A delivery robot's drive wheel turns on a fixed axle that lies in an open slot on its swing arm. This part closes the slot from above, and also ends the arm's downward travel.

Datum: the axle's upper flat, above the axle's axis.
- The axle is 15 mm thick with flats 13 mm apart, each 7.5 mm wide. The motor twists it with up to 12 N m.
- Two M6 screws stand 18 mm before and behind the axis, and pull with 5 kN each. The block beneath ends 0.5 mm below the datum.
- A rubber pad of 12 mm diameter waits 78.5 mm ahead of the axis, its top 6 mm below the datum. It takes about 150 N when the wheel hangs free.
- The tyre's side runs 16 mm from the centre line, a damper 14.5 mm on the other side.
- 4,000 a year, indoors.

The axle must not turn in its slot. Twist shifts the pressure toward the edges of the two flats, so 12 N m needs at least 12,000/7.5 = 1.6 kN; the screws give 10.

That force bends the plate between its screws: 10,000 × 36/4 = 90,000 N mm. A section of 25 × 12 mm has 600 mm³, which makes 150 MPa, safe in S235. At 6 mm it would be 600 MPa. The plate bends by hundredths of a millimetre, so the 0.5 mm gap stays open and the whole force lands on the axle.

The same bar simply runs on to 86 mm ahead of the axis and covers the pad, which saves a separate stop. The 150 N there makes only about 20 MPa at the nearer screw hole. Its 25 mm width passes between tyre and damper.

So it is a piece of 25 × 12 flat bar, sawn to 111 mm, with two 6.6 mm holes. Nothing needs milling.

The part in OpenSCAD (millimetres):

```openscad
// Clamp plate. Presses on the axle's upper flat; its nose ends the drop on a pad. Origin on that flat.

$fn = 96;

ARM_SIZE = 25;
CLAMP_L = 50;
CLAMP_PITCH = 36;
CLAMP_PLATE_T = 12;
CLAMP_NOSE = 86;
CLEAR_M6 = 6.6;
SIDES = [1, -1];
eps = 0.01;

difference() {
    translate([-ARM_SIZE / 2, -CLAMP_L / 2, 0])
        cube([ARM_SIZE, CLAMP_L / 2 + CLAMP_NOSE, CLAMP_PLATE_T]);

    for (s = SIDES)
        translate([0, s * CLAMP_PITCH / 2, -eps])
            cylinder(d = CLEAR_M6, h = CLAMP_PLATE_T + 2 * eps);
}
```
